Two upright parts, 98 mm to either side of the middle, join a flail head's 4 mm sheet housing to the hitch plate by which a carrier pushes it; 80 are needed a year. Take the plate's front face and lower edge as datum: the plate is 148 mm high, and the housing's outer surface runs, in mm forward and up, through (0, −3), (94, 126), (209, 167), (330, 131) and (379, 50). If the head's skids hit a stump, the carrier pushes with 9.8 kN, 192 mm below the plate's lower edge.

The stump's force reaches the plate as a push and a bending moment. I cut each cheek from 8 mm S355 plate, with its lower edge following the housing so that it can be welded along the whole roof.

At the hitch plate the cheek is as high as the plate. Half the push, 4.9 kN, acts 266 mm below mid-height: 1.30 kN m / 29,200 mm³ is 45 MPa, plus 4 MPa of direct load. Even if one cheek took everything, it would see about 98 MPa there.

Going forward, the top edge climbs with the roof and stays 80 mm above it from the roof's rear corner to its crown, 209 mm forward. Only beyond the crown, where the roof is still handing over its load, does the cheek run down to a rib 25 mm high, which it reaches at the roof's front corner, 330 mm forward. Its front end is cut back to a short toe.

That height is needed first at the roof's rear corner, 94 mm forward. Half the push acts 318 mm below that corner, which makes 1.56 kN m, and the sheet behind can hardly relieve it, since its pull runs through the same corner. An almost level top edge would leave only 29 mm of the cheek's height there. Even with the roof as a flange, that is at most 8 × 29² / 3 = 2,240 mm³: about 700 MPa, twice the yield strength of S355. With 80 mm, half the push acts 358 mm below mid-height: 1.75 kN m / 8,530 mm³ is 206 MPa. At the crown, it acts 399 mm below mid-height: 1.96 kN m / 8,530 mm³ is 229 MPa. Both places see 8 MPa of direct load besides, and neither sum counts on any help from the roof.

The model, in build123d:

```python
"""Hitch cheek in side view: X forward, Y up, its thickness about Z = 0. The plate's front face and lower edge lie at X = 684, Y = 212."""

import math
from build123d import *

HOUSING_T = 4
HOUSING = [(1276, 282), (1276, 319), (1061, 257), (1011, 340), (893, 375), (780, 335), (672, 186), (672, 140)]
RIB_T = 8
RIB_H = 25
CHEEK_H = 80  # over the roof, from its rear corner to its crown, where the push bends the cheek most
HEAD_PLATE_X, HEAD_PLATE = (672, 684), (126, 212, 360)  # half width, bottom, top


def polar(centre, r, degrees):
    return centre[0] + r * math.cos(math.radians(degrees)), centre[1] + r * math.sin(math.radians(degrees))


def outline(points, radius=0):
    """A flat face through corners (u, v), or (u, v, radius) where a corner has a radius of its own."""
    wire = Wire.make_polygon([p[:2] for p in points])
    face = Face(wire)
    for p in points:
        if r := p[2] if len(p) > 2 else radius:
            face = face.fillet_2d(r, [face.vertices().sort_by_distance((*p[:2], 0))[0]])
    return face if face.normal_at().Z > 0 else -face


def between(a, b, x):
    return x, a[1] + (b[1] - a[1]) * (x - a[0]) / (b[0] - a[0])


def edges_of(points):
    return zip(points, [*points[1:], points[0]])


def inset(points, margins):
    """An anticlockwise outline with its edges moved inward, all by one margin or each by its own."""
    margins = margins if isinstance(margins, list) else [margins] * len(points)
    lines = []
    for (a, b), margin in zip(edges_of(points), margins):
        nx, ny = (a[1] - b[1]) / math.dist(a[:2], b[:2]), (b[0] - a[0]) / math.dist(a[:2], b[:2])
        lines.append((nx, ny, nx * a[0] + ny * a[1] + margin))
    return [((p[2] * q[1] - q[2] * p[1]) / (p[0] * q[1] - q[0] * p[1]), (p[0] * q[2] - q[0] * p[2]) / (p[0] * q[1] - q[0] * p[1])) for p, q in zip([lines[-1], *lines], lines)]


def over_housing(height):
    """The housing's profile from the lip's root to the rear, this far outside its inner face."""
    return inset(HOUSING, -height)[2:7]


def rib(tail):
    seat, top = over_housing(HOUSING_T), over_housing(HOUSING_T + RIB_H)
    toe = between(seat[0], seat[1], seat[0][0] - 9)
    with BuildPart() as plate:
        extrude(outline([toe, polar(toe, RIB_H - 8, 30), between(top[0], top[1], top[0][0] - 22), top[1], *tail, *seat[3:0:-1]]), RIB_T / 2, both=True)
    return plate.part


seat = over_housing(HOUSING_T)

result = rib([*over_housing(HOUSING_T + CHEEK_H)[2:4], (HEAD_PLATE_X[1], HEAD_PLATE[2]), between(seat[3], seat[4], HEAD_PLATE_X[1])])
```
